- Closes the outer end of a drone's arm over its motor and gears. Datum: rotor axis at the seam with the lower shell; +x outward, z up.
- Lower shell's rim: half width 9.2 mm at x = -28.7, 10 at -19.7 and 12.3 at -9.7, then a 13.5 radius about the axis. Its screw holes are at (-14.2, ±6.9), in posts that end at z = -1, and at (11.5, 0).
- Upper shell ends at x = -32.8, about 8.8 high.
- Motor: 7 mm can at x = -9.45, top at z = 18, in a 9 mm sleeve with a window in each side, 4.2 mm wide from z = 1 to 13.5. Leads leave its top within 1.7 mm of the middle. It must not climb, and needs cooling air.
- Bearing tower: up to 6.4 mm across, on the axis.
- Propeller: its blades sweep over the cover, down to z = 22.1.
- Drive carrier: deck top at z = -2, radius 10.4; rotor thrust lifts it with 0.43 N, and a hard landing on its foot, 9 mm outward of the axis, with 25 N.
- Blade guard: sits at z = 8, with 1.3 mm pegs and a 1.7 mm screw, 7 mm from the axis at 0° and ±90°.
- 400,000 a year.

The motor stands 10 mm above the guard's seat, so the cover is a low skin with a half-round hood over the motor alone. The hood is open toward the rotor. ABS, injection moulded with 0.9 mm walls, gives skin, hood and bosses in one piece.

Two ribs inside the hood end 0.05 mm above the can and stop it climbing; the leads pass between them. A slot in each side of the hood lets air to the can. These slots need two side cores. The hood's mouth leans 4°, so the mould's halves shut there without rubbing.

Two more ribs reach down to z = -2 and hold the carrier's deck against thrust and landings. The foot stands a little further out than the ribs, so a hard landing loads them with about 27 N together. Each bears on 1.4 x 1.2 mm of the deck, which makes 8 MPa; ABS yields at about 40. The side screw bosses run out into the wall, which avoids a thin blade of steel between boss and wall. Their ends reach 1 mm below the seam, where they meet the lower shell's posts. The three guard holes are 1.4 mm with a lead-in, so the pegs slip in and the screw cuts its own thread.

The model, in FreeCAD:

```python
"""Motor cover."""

import FreeCAD as App
import Part
from FreeCAD import Vector
from math import asin, copysign, cos, pi, radians, sin, sqrt, tan

ROTOR_PITCH = 165
ARM = ROTOR_PITCH / sqrt(2)
ARMS = (45, 135, 225, 315)
WALL, DRAFT, PLAY = 0.9, 0.7, 0.1
SHUT_OFF = 4
WAIST, POD_R, POD_FLAT = 36, 13.5, 8
RIM = ((WAIST / sqrt(2),) * 2, (32, 20.2), (40, 16.6), (50, 14), (60, 12.3), (70, 10.7), (80, 9.5), (88, 9.2), (97, 10), (107, 12.3), (ARM, POD_R))
CROWN = ((17.3, 17.3), (25, 12), (35, 8.8), (50, 6.6), (70, 4.8), (86, 4.3), (97, 5), (107, 6.8), (ARM, POD_FLAT))
DOME_Z = 19
POD_TOP = 8
TOP = (DOME_Z, POD_TOP, 0, 102, 22, CROWN)  # heights at middle and pod, radii between which it falls, crease angle, edge
ARCH, RIM_DRAFT, BAYS = 0.9, 3, 6  # the crown's fall across an arm; lean at the seam; patches along an arm
COVER_AT = 84  # where the upper shell meets a motor cover
SMALL = (1.4, 4, 1.15, 1.6, 3)
LARGE, GUARD_SCREW = [(1.7, length, 1.4, 1.9, 3.4) for length in (5, 6)]
PILOT_DEPTH = 3.8
CORED_TO = 5.6
COVER_SCREWS = ((102.5, 6.9, -1), (102.5, -6.9, -1))
TIP_AT = 11.5
KEEPER, KEEPER_R, KEEPER_ANGLE = (2.6, 1.2), 10.3, 40  # the cover's two ribs that hold the carrier's deck down
MODULE = 0.3
GEAR_TEETH = 54
PINION_TEETH = 9
CENTRES = MODULE * (GEAR_TEETH + PINION_TEETH) / 2
MOTOR_D = 7
MOTOR_L = 20
DECK_Z = -3
DECK_T = 1
LEAD_IN = 0.3
TOWER_D = 6
CUP_R = MOTOR_D / 2 + 1
HOOD_R, HOOD_FROM, HOOD_TO, HOOD_TOP, HOOD_SLOT = 5.8, -17, -8.7, 20, (1.4, 5, 13)
MOTOR_TOP, HOOD_RIB_Y = DECK_Z + DECK_T + MOTOR_L, 2.1
GUARD_HOLES_R = 7
LEAN = tan(radians(DRAFT))
Z_AXIS = Vector(0, 0, 1)


def ease(x, start, end):
    """Rises smoothly from 0 at start to 1 at end."""
    return (1 - cos(pi * min(max((x - start) / (end - start), 0), 1))) / 2


def height(form, radius):
    """Height of the skin on the middle line of an arm."""
    middle, pod, start, end = form[:4]
    return middle + (pod - middle) * ease(radius, start, end)


def guide(points, s):
    """Point and direction at the fraction s of the length of a smooth line through the points."""
    curve = Part.BSplineCurve()
    curve.interpolate(Points=[Vector(x, y, 0) for x, y in points], InitialTangent=Vector(1, -1, 0), FinalTangent=Vector(1, 0, 0))
    if 0 < s < 1:
        u = curve.parameterAtDistance(curve.length() * s, curve.FirstParameter)
    else:
        u = curve.LastParameter if s else curve.FirstParameter
    point, way = curve.getD1(u)
    return point, way / way.Length


def beside(points, s, inset):
    point, way = guide(points, s)
    return point + Vector(way.y, -way.x, 0) * inset


def section(form, s, inset):
    """Poles of the section at s, 0 at the waist and 1 at the rotor: across the crown, then down the flank to the rim."""
    side, (crease, edge) = (1 if form[0] > 0 else -1), form[4:]
    foot, brow, way = beside(RIM, s, inset), beside(edge, s, 0.3 * inset), guide(edge, s)[1]
    spine = Vector(brow.x + brow.y * way.y / way.x, 0, 0)

    def crown(t):
        p = spine + (brow - spine) * t
        return p + Vector(0, 0, height(form, p.Length) - side * (ARCH * (t * sin(pi * s)) ** 2 + 1.02 * inset))

    first, last = [(crown(t + 0.001) - crown(t - 0.001)) / 0.006 for t in (0, 1)]
    top, out = crown(1), foot - brow
    fall = asin(-side * last.z / last.Length) + radians(crease) * (1 - ease(s, 0.1, 0.55))
    shoulder = top + (out - Vector(0, 0, side * out.Length * tan(fall))) * (0.55 - 0.03 * inset)
    cheek = foot + (Vector(0, 0, side) - out / out.Length * tan(radians(RIM_DRAFT))) * (abs(top.z) / 2)
    return [crown(0), crown(0) + first, top - last, top, shoulder, cheek, foot]


def patch(poles, weights=(1, 1, 1, 1)):
    """A Bezier face; each row of poles has one weight."""
    surface = Part.BezierSurface()
    surface.increase(len(poles) - 1, len(poles[0]) - 1)
    for i, (row, weight) in enumerate(zip(poles, weights), 1):
        for j, pole in enumerate(row, 1):
            surface.setPole(i, j, pole, weight)
    return surface.toShape()


def skin(form, inset=0):
    """The solid on one side of the seam, inset under the outer face: half an arm through its sections, mirrored and turned four times."""
    rows = []
    for s in [k / BAYS for k in range(BAYS + 1)]:
        a, b = max(s - 0.001, 0), min(s + 0.001, 1)
        steps = [(q - p) / (3 * BAYS * (b - a)) for p, q in zip(section(form, a, inset), section(form, b, inset))]
        poles = section(form, s, inset)
        rows += [[p + step * way for p, step in zip(poles, steps)] for way in (-1, 0, 1)]
    half = [patch([row[j:j + 4] for row in rows[i:i + 4]]) for i in range(1, 3 * BAYS, 3) for j in (0, 3)]
    flank = rows[-2][3:]
    quarter = [[Vector(ARM + p.y * x, p.y * y, p.z) for p in flank] for x, y in ((0, 1), (1, 1), (1, 0))]
    half.append(patch(quarter, (1, sqrt(0.5), 1)))
    r, z = flank[0].y, flank[0].z
    k = r * sqrt(0.5)
    left, front, right, middle = Vector(ARM, r, z), Vector(ARM + r, 0, z), Vector(ARM, -r, z), Vector(ARM, 0, z)
    flat = Part.Face(Part.Wire([
        Part.Arc(left, Vector(ARM + k, k, z), front).toShape(),
        Part.Arc(front, Vector(ARM + k, -k, z), right).toShape(),
        Part.makeLine(right, middle),
        Part.makeLine(middle, left),
    ]))
    arm = [*half, *(face.mirror(Vector(0, 0, 0), Vector(0, 1, 0)) for face in half), flat]
    dome = [face.rotated(Vector(0, 0, 0), Z_AXIS, angle) for angle in ARMS for face in arm]
    seam = [e for face in dome for e in face.Edges if abs(e.CenterOfMass.z) < 0.001]
    shell = Part.makeCompound([*dome, Part.Face(Part.Wire(Part.sortEdges(seam)[0]))])
    shell.sewShape()
    return Part.Solid(shell.Shells[0])


def post(d, tip, root):
    """A boss or cored hole, d across at height tip, that widens by the draft toward height root."""
    ends = (d / 2, d / 2 + abs(root - tip) * LEAN)
    low, high = ends if tip < root else ends[::-1]
    return Part.makeCone(low, high, abs(root - tip), Vector(0, 0, min(tip, root)))


def pilot(d, mouth, bottom):
    """A cored hole that is d across at its mouth."""
    return post(d - 2 * abs(mouth - bottom) * LEAN, bottom, mouth)


def rod(d, low, high):
    """A straight pin or seat between two heights."""
    return Part.makeCylinder(d / 2, high - low, Vector(0, 0, low))


def mouth(d, z, size=LEAD_IN):
    """The lead-in of a bore that opens upward at height z."""
    return Part.makeCone(d / 2, d / 2 + size, size, Vector(0, 0, z - size))


def oblong(length, width, z, r=0):
    """The outline of a rectangle at height z, with corners of radius r."""
    x, y = length / 2, width / 2
    if not r:
        return Part.makePolygon([Vector(-x, -y, z), Vector(x, -y, z), Vector(x, y, z), Vector(-x, y, z), Vector(-x, -y, z)])
    m = r * (1 - sqrt(0.5))
    arcs = [
        Part.Arc(Vector(x - r, -y, z), Vector(x - m, -y + m, z), Vector(x, -y + r, z)),
        Part.Arc(Vector(x, y - r, z), Vector(x - m, y - m, z), Vector(x - r, y, z)),
        Part.Arc(Vector(-x + r, y, z), Vector(-x + m, y - m, z), Vector(-x, y - r, z)),
        Part.Arc(Vector(-x, -y + r, z), Vector(-x + m, -y + m, z), Vector(-x + r, -y, z)),
    ]
    edges = []
    for arc, after in zip(arcs, arcs[1:] + arcs[:1]):
        edges += [arc.toShape(), Part.makeLine(arc.EndPoint, after.StartPoint)]
    return Part.Wire(edges)


def block(length, width, tip, root, r=0):
    """A rib or pocket of that size at height tip, that widens by the draft toward height root."""
    more = abs(root - tip) * LEAN
    wide = oblong(length + 2 * more, width + 2 * more, root, r and r + more)
    return Part.makeLoft([wide, oblong(length, width, tip, r)], True, True)


def pear(r, tail_r, z):
    """Two circles and their tangents: r about the rotor, tail_r about the motor."""
    lean = (r - tail_r) / CENTRES
    x, y = -lean, sqrt(1 - lean * lean)
    a, b = Vector(r * x, r * y, z), Vector(r * x, -r * y, z)
    c, d = Vector(tail_r * x - CENTRES, -tail_r * y, z), Vector(tail_r * x - CENTRES, tail_r * y, z)
    return Part.Face(Part.Wire([
        Part.Arc(a, Vector(r, 0, z), b).toShape(),
        Part.makeLine(b, c),
        Part.Arc(c, Vector(-CENTRES - tail_r, 0, z), d).toShape(),
        Part.makeLine(d, a),
    ]))


def at_pod(part):
    """A part of the body, seen from the front left pod."""
    return part.rotated(Vector(0, 0, 0), Z_AXIS, -ARMS[0]).translated(Vector(-ARM, 0, 0))


def polar(part, radius, angles):
    """Copies of a part at that radius about the rotor."""
    return [part.translated(Vector(radius, 0, 0)).rotated(Vector(0, 0, 0), Z_AXIS, angle) for angle in angles]


def tied_boss(d, x, y, tip, root, flat=PLAY):
    """A screw boss off the middle line, which runs out into the side wall."""
    return block(d, 2 * d, tip, root, d / 2 - flat).translated(Vector(x, y + copysign(d / 2, y), 0))


def spigots(screws):
    """The ends of the upper bosses, which reach below the seam."""
    return [rod(SMALL[4] - PLAY, z, 0).cut(rod(SMALL[2], z, 0)).translated(Vector(x, y, 0)) for x, y, z in screws]


def hood(inset):
    """The half-round cap over a motor, open toward the rotor."""
    r, low, top, rounding = HOOD_R - inset, 6 - 4 * inset, HOOD_TOP - inset, 1.5 - inset
    x, lean = HOOD_FROM + HOOD_R, radians(DRAFT)
    z = top - rounding
    y = r - (z - low) * LEAN - rounding / cos(lean)

    def brim(angle):
        return Vector(x, y + rounding * cos(angle), z + rounding * sin(angle))

    a, b, c, d, e = Vector(x, 0, low), Vector(x, r, low), brim(lean), Vector(x, y, top), Vector(x, 0, top)
    half = Part.Face(Part.Wire([
        Part.makeLine(a, b),
        Part.makeLine(b, c),
        Part.Arc(c, brim((lean + pi / 2) / 2), d).toShape(),
        Part.makeLine(d, e),
        Part.makeLine(e, a),
    ]))
    end = half.revolve(Vector(x, 0, 0), Z_AXIS, 180)
    side = half.extrude(Vector(10, 0, 0))
    cap = end.multiFuse([side, side.mirror(Vector(0, 0, 0), Vector(0, 1, 0))]).removeSplitter()
    front = Part.makeBox(20, 40, 60, Vector(HOOD_TO, -20, HOOD_TOP - 30))
    return cap.cut(front.rotated(Vector(HOOD_TO, 0, HOOD_TOP), Vector(0, 1, 0), -SHUT_OFF))  # the mouth leans


def hood_slots():
    width, tall, z = HOOD_SLOT
    x, r, h = HOOD_FROM + HOOD_R + 0.6, width / 2, (tall - width) / 2
    a, b = Vector(x - r, -40, z - h), Vector(x - r, -40, z + h)
    c, d = Vector(x + r, -40, z + h), Vector(x + r, -40, z - h)
    outline = Part.Wire([
        Part.makeLine(a, b),
        Part.Arc(b, Vector(x, -40, z + h + r), c).toShape(),
        Part.makeLine(c, d),
        Part.Arc(d, Vector(x, -40, z - h - r), a).toShape(),
    ])
    return Part.Face(outline).extrude(Vector(0, 80, 0))


def guard_holes():
    hole = pilot(GUARD_SCREW[2], POD_TOP + 0.5, POD_TOP - 4.5)
    lead_in = mouth(GUARD_SCREW[2] - PLAY, POD_TOP + PLAY, LEAD_IN + PLAY / 2)
    return polar(hole.fuse(lead_in), GUARD_HOLES_R, (-90, 0, 90))


screws = [(x - ARM, y, z) for x, y, z in COVER_SCREWS]
keeper_angles = (-KEEPER_ANGLE, KEEPER_ANGLE)

# bosses
bosses = [tied_boss(SMALL[4], x, y, z, POD_TOP + 1) for x, y, z in screws]
bosses.append(block(SMALL[4] + 2, SMALL[4], -1, POD_TOP + 1, SMALL[4] / 2 - PLAY).translated(Vector(TIP_AT + 1, 0, 0)))
bosses += polar(post(LARGE[4], POD_TOP - 4, POD_TOP + 1), GUARD_HOLES_R, (-90, 0, 90))
bosses += polar(block(KEEPER[0] + 2.2, KEEPER[1] + 0.2, 0, POD_TOP + 1), KEEPER_R + 1, keeper_angles)
room = at_pod(skin(TOP, WALL)).cut(bosses)

cover = at_pod(skin(TOP)).cut(room)
cover = cover.common(Part.makeBox(60, 40, 40, Vector(COVER_AT - ARM + PLAY, -20, -20)))
keepers = polar(block(*KEEPER, DECK_Z + DECK_T, 0), KEEPER_R, keeper_angles)
cover = cover.multiFuse([*spigots(screws), hood(0), *keepers]).removeSplitter()
cover = cover.cut([hood(WALL), hood_slots()])

# keep the motor in its seat, clear of its leads
rib = HOOD_R - WALL / 2 - HOOD_RIB_Y
stop = block(WALL, rib - WALL / 2, MOTOR_TOP + PLAY / 2, HOOD_TOP - WALL / 2)
stops = [stop.translated(Vector(-CENTRES - PLAY, side * (HOOD_RIB_Y + rib / 2), 0)) for side in (-1, 1)]
cover = cover.multiFuse(stops).removeSplitter()

cover = cover.cut(pear(TOWER_D / 2 + 0.6, CUP_R + 0.35, 2).extrude(Vector(0, 0, POD_TOP)))
holes = [pilot(SMALL[2], 0, CORED_TO).translated(Vector(x, y, 0)) for x, y, z in screws]
holes.append(pilot(SMALL[2], 0, PILOT_DEPTH).translated(Vector(TIP_AT, 0, 0)))
cover = cover.cut(holes + guard_holes())

result = cover.removeSplitter()
Part.show(result)
```
